When the user lets go of the hand chain, this toothed disc has to stop a 2 t hoist's load from running back. It is clamped between two dry brake linings, 72 mm outside, with up to 2.65 kN. In lowering it stands still while the linings slip on it.

It turns on a 23.9 mm nose. Two sprung pawls, 4 mm thick, act on opposite sides. A seated pawl has a flat nose, 7.5 mm wide, lying along a radius of the ratchet from 40.25 mm outward. Its pivot is 50 mm out along that radius and 31 mm to the side, so the pawl works as a strut. The pawls' bosses come within 49.6 mm of the axis.

The largest load the limiter lets through is 31 kN, at 30.6 mm, geared down 37:1. That makes 25.6 N m here, and one pawl may have to take it alone. One turn of the ratchet equals 5.2 mm of lift. We build 4,000 hoists a year with one each.

I chose 24 teeth. A pawl then catches after 15 degrees at most, and the load sinks by no more than 5.2 x 15 / 360 = 0.2 mm. An even number lets both opposite pawls drop in together.

The teeth reach from 80 to 90 mm across: outside the linings, and 4.6 mm clear of the pawls' bosses. Their locking faces are radial. The force acts at about 42.5 mm, 7.5 mm inside the pawl's pivot, and so draws the pawl into the tooth. One pawl carries 25.6 / 0.0425 = 600 N. The long backs lift the pawls gently in the other direction. Crests are 1.2 mm wide, not sharp, and the roots have a 0.6 mm radius against cracks.

The bore of 24.3 mm turns freely on the nose. At 4.8 mm the disc is a little thicker than the pawls.

The outline is flat, so it is laser cut from 42CrMo4 plate. It is hardened for the pawls' knocks, then both faces are ground flat for the linings.

The part in build123d (millimetres):

```python
"""Ratchet."""

from build123d import *

def polar(r, degrees):
    return Vector(r, 0).rotate(Axis.Z, degrees)


NOSE_D = 24
RATCHET_D = 90
RATCHET_ROOT = 80
RATCHET_TEETH = 24
RATCHET_T = 4.8

step = 360 / RATCHET_TEETH
tooth = ((RATCHET_D / 2, -1.5), (RATCHET_D / 2, 0), (RATCHET_ROOT / 2, 0))
with BuildPart() as ratchet:
    with BuildSketch() as flat:
        Polygon(*[polar(r, angle + count * step) for count in range(RATCHET_TEETH) for r, angle in tooth], align=None)
        fillet(flat.vertices().sort_by_distance((0, 0))[:RATCHET_TEETH], 0.6)
    extrude(amount=RATCHET_T)
    Hole(NOSE_D / 2 + 0.15)

result = ratchet.part
```
